Filler rod travels on the side of our welding cart in 25 mm tubes. They stand in a tray, and this part keeps them upright and apart near the top. It should take at least six, and each must lift out by hand.

Datum: midway between two M8 bolts, 155 mm apart and level, on the outer face of the cart's side panel. The nuts are inside the cart. The tray's floor is 671 mm below. Inside, the tray reaches 118 mm out from the panel and runs from 279 mm on one side of the datum to 124 mm on the other.

The tray carries the weight. Here the tubes only push sideways, about 75 N together when the cart stops hard. Nothing may stand more than 170 mm out from the panel. 1,000 a year.

Since the weight stands in the tray, a plate with holes is enough. I use 2 mm mild steel, 254 x 110 mm, with the edges folded down 35 mm for stiffness and to cover the sharp edges. It is laser cut, folded and powder coated.

The holes are 30 mm, so a 25 mm tube drops in easily. They stand in rows of three, two and three, with the middle row staggered. That fits eight into the space, with at least 15 mm of sheet between neighbours. All eight lie above the tray. The row nearest the panel keeps 6 mm clear of the bend, so folding doesn't pull the holes out of round.

The fold at the panel has two 9.5 mm square holes, 17 mm below the top. Carriage bolts go in from under the rack, where their heads are out of the way of the tubes.

The part in OpenSCAD (millimetres):

```openscad
/*
Rod rack.

The origin is the middle of the top face, with z up and +y towards the side panel.
The datum between the two bolts lies at (0, 55, -17).
lintel_z and rack_z are the heights of the bolts and of the top face from the floor.
*/

$fn = 96;

t = 2;
bend_r = 2;
relief = 2;
seam = 0.5;
square_hole = 9.5;
fitting_pitch = 155;
lintel_z = 863;
rack_l = 254;
rack_w = 110;
rack_h = 35;
rack_z = 880;
rack_hole = 30;
rack_row_pitch = 23;
rack_middle_row = 48;

eps = 0.01;

// A rectangle down from the x axis, with its two upper corners rounded.
module arch(width, depth, r) {
    hull() {
        for (side = [-1, 1])
            translate([side * (width / 2 - r), -r]) circle(r);
        translate([-width / 2, -depth]) square([width, depth - r]);
    }
}

// A web whose outer face lies on the profile's x axis, and two legs down from it.
module channel(width, depth, length) {
    linear_extrude(length, center = true)
        difference() {
            arch(width, depth, bend_r + t);
            translate([0, -t]) arch(width - 2 * t, depth - t + eps, bend_r);
        }
}

// Fills an inner corner at the origin, open towards +x and +y, to the radius r.
module corner_fillet(r) {
    difference() {
        translate([-1, -1]) square(r + 1);
        translate([r, r]) circle(r);
    }
}

// Four edges folded down, relieved and nearly closed at the corners.
module pan(length, width, depth) {
    stop = t + bend_r + relief;
    x = length / 2 - stop;
    y = width / 2 - stop;

    rotate([90, 0, 90]) channel(width, depth, 2 * x);
    rotate([90, 0, 0]) channel(length, depth, 2 * y);

    for (i = [0, 1], j = [0, 1])
        mirror([i, 0, 0]) mirror([0, j, 0])
            translate([x, y, -t])
                linear_extrude(t) corner_fillet(0.75 * relief);

    translate([0, 0, -depth])
        linear_extrude(depth - stop)
            for (side = [-1, 1]) {
                // long sides
                translate([0, side * (width - t) / 2])
                    square([length, t], center = true);
                // short sides
                translate([side * (length - t) / 2, 0])
                    square([t, width - 2 * (t + seam)], center = true);
            }
}

module rod_hole() {
    translate([0, 0, -t - eps]) cylinder(d = rack_hole, h = t + 2 * eps);
}

difference() {
    pan(rack_l, rack_w, rack_h);

    translate([0, rack_w / 2 - rack_middle_row, 0]) {
        for (i = [-1:1], j = [-1, 1])
            translate([i * fitting_pitch / 2, j * rack_row_pitch, 0]) rod_hole();
        for (i = [-1, 1])
            translate([i * fitting_pitch / 4, 0, 0]) rod_hole();
    }

    for (i = [-1, 1])
        translate([i * fitting_pitch / 2, (rack_w - t) / 2, lintel_z - rack_z])
            cube([square_hole, t + 2 * eps, square_hole], center = true);
}
```
